In a spring-closed battery clamp, this jaw bites the post and brings 200 A to it for seconds from a stranded conductor of 16 to 25 mm², which a cable shop fixes to its rear end with hand tools. Taking the fixing hole's centre on the underside as datum, it lies on the flat floor of a lever whose coated side walls are 17.4 mm apart and rise to about 8 mm, and whose coated front wall has its inner face 9.7 mm ahead of the datum, held by an M4 screw from below and a nut 7 mm across flats. Posts of 13 to 19.5 mm lie across it, clear of those walls, and press with up to 100 N, perhaps all on one side; when shut, it stops against the opposite jaw's front wall, whose outer face is 9.5 mm ahead of the datum and whose two 90° points, 2.5 mm either side of centre, reach 1.1 mm past a plane 10.4 mm up. Acid damp; 200,000 a year.

Current decides the material: copper strip, 1.2 mm thick, cut in a progressive die and formed in one stroke.

The channel is 17 mm wide, so the lever's walls keep it from turning on its screw. Each side wall carries four teeth at 5 mm pitch, with points 9.4 mm up. A post resting on two points comes down to about 9 mm, still above the lever's walls. The front wall has three teeth, at the centre and 5 mm either side, which mesh with the opposite two.

Behind the teeth the channel narrows to an open crimp, 8.6 mm wide inside, with wings 10.5 mm high and 9 mm long. The largest strand bundle is about 6.5 mm across. Walls 3.5 mm high run through the waist and keep about 21 mm² of copper there. Over 30 mm of path, 200 A then drops 200 × 0.0175 × 0.03 / 21 = 5 mV.

The model, in CadQuery:

```python
"""Lower jaw."""

from math import atan2, cos, radians, sin, tan
import cadquery as cq

SHEET = 0.9  # the steel under the coat
COAT = 0.4  # soft PVC on the lever's walls; its floor is bare under the jaw
PLAY = 0.2  # for the scatter of pressings and coat
COAT_ROOM = COAT + PLAY
SEAT_X, SEAT_Z, SEAT_ANGLE = -38.5, -20.5, 7  # hole in the flat that carries the jaw
NOSE = 11
HALF = 10
SHUT = 12  # each lever against the plane of the bite
STRIP, BEND_R, RELIEF, PUNCH_R = 1.2, 1, 1, 0.3
FOLD = BEND_R + STRIP
JAW_HALF, NECK_HALF = HALF - SHEET - COAT_ROOM, 6
JAW_FRONT = SHEET + COAT_ROOM - NOSE
TOOTH_PITCH, TOOTH_H, SIDE_TEETH = 5, 2.5, 4
LOWER_SIDE_H = 9.5
SIDE_X, SIDE_L = JAW_FRONT + FOLD + RELIEF, 19
SIDE_MID, SIDE_END = SIDE_X + SIDE_L / 2, SIDE_X + SIDE_L
LOWER_FRONT = (3, 7)
TILT = radians(SEAT_ANGLE)
PIVOT_X = -SEAT_X * cos(TILT) - SEAT_Z * sin(TILT)  # the pivot as seen from the jaw
PIVOT_Z = SEAT_X * sin(TILT) - SEAT_Z * cos(TILT) - SHEET
FRONT_H = PIVOT_Z - (PIVOT_X - JAW_FRONT) * tan(radians(SHUT - SEAT_ANGLE)) + TOOTH_H / 2
WING_X, WING_END, WING_HALF, WING_H = 15.5, 24.5, 5.5, 10.5  # open crimp for a conductor of 16 to 25 mm2
WAIST_END, WAIST_R = 16, 3  # the channel narrows from the teeth to the crimp
WAIST_H, NOTCH_R = 3.5, 1.3  # low walls run through it, which carry current and stiffen the crimp
CRIMP = [(SIDE_END, WAIST_H), (WING_X, WAIST_H), (WING_X, WING_H), (WING_END, WING_H)]
SCREW_HOLE = 4.5


def toothed(middle, high, count, half):
    """The corners of a row of teeth, which reaches half to each side."""
    places = [min(max(k * TOOTH_PITCH / 2, -half), half) for k in range(-count, count + 1)]
    return [(middle + u, high if k % 2 else high - TOOTH_H) for k, u in enumerate(places)]


def jaw_front(count, half):
    """The toothed front wall, its bend, and the neck that joins it to the channel."""
    wall = (
        cq.Workplane("YZ", origin=(JAW_FRONT, 0, 0))
        .polyline([(-half, FOLD), *toothed(0, FRONT_H, count, half), (half, FOLD)])
        .close()
        .extrude(STRIP)
        .edges("|X and (not <Z)")
        .fillet(PUNCH_R)
    )
    bend = (
        cq.Workplane("XY", origin=(JAW_FRONT, 0, FOLD))
        .center(STRIP / 2, 0)
        .rect(STRIP, 2 * half)
        .revolve(90, (FOLD - STRIP / 2, 0, 0), (FOLD - STRIP / 2, -1, 0))
    )
    neck = (
        cq.Workplane("XY")
        .box(RELIEF, 2 * NECK_HALF, STRIP, centered=(False, True, False))
        .translate((SIDE_X - RELIEF, 0, 0))
    )
    return wall.union(bend).union(neck)


def jaw_form(inset):
    """The solid that fills the lower jaw's outside (inset 0) or its inside (inset STRIP), and runs on past both ends."""
    shift = inset * tan(atan2(JAW_HALF - WING_HALF, WAIST_END - SIDE_END) / 2)
    half = [
        (JAW_FRONT, JAW_HALF - inset),
        (SIDE_END - shift, JAW_HALF - inset),
        (WAIST_END - shift, WING_HALF - inset),
        (WING_END + 3 * STRIP, WING_HALF - inset),
    ]
    return (
        cq.Workplane("XY", origin=(0, 0, inset))
        .polyline(half + [(x, -y) for x, y in reversed(half)])
        .close()
        .extrude(FRONT_H + STRIP)
        .edges("|Z")
        .edges(">>X[1]")
        .fillet(WAIST_R - inset)
        .edges("|Z")
        .edges(">>X[-2]")
        .fillet(WAIST_R - STRIP + inset)
        .faces("<Z")
        .edges("not (<X or >X)")
        .fillet(FOLD - inset)
    )


teeth = toothed(SIDE_MID, LOWER_SIDE_H, SIDE_TEETH, SIDE_L / 2)
side = (
    cq.Workplane("XZ", origin=(0, HALF, 0))
    .polyline([(SIDE_X, -STRIP), *teeth, *CRIMP, (WING_END, -STRIP)])
    .close()
    .extrude(2 * HALF)
    .edges("|Y")
    .filter(lambda e: e.Center().z > WAIST_H + NOTCH_R)
    .fillet(PUNCH_R)
    .edges("|Y")
    .edges(">>Z[1]")
    .fillet(NOTCH_R)
)

result = (
    jaw_form(0)
    .cut(jaw_form(STRIP))
    .intersect(side)
    .union(jaw_front(*LOWER_FRONT))
    .faces("<Z")
    .workplane(origin=(0, 0, 0))
    .hole(SCREW_HOLE)
)
```
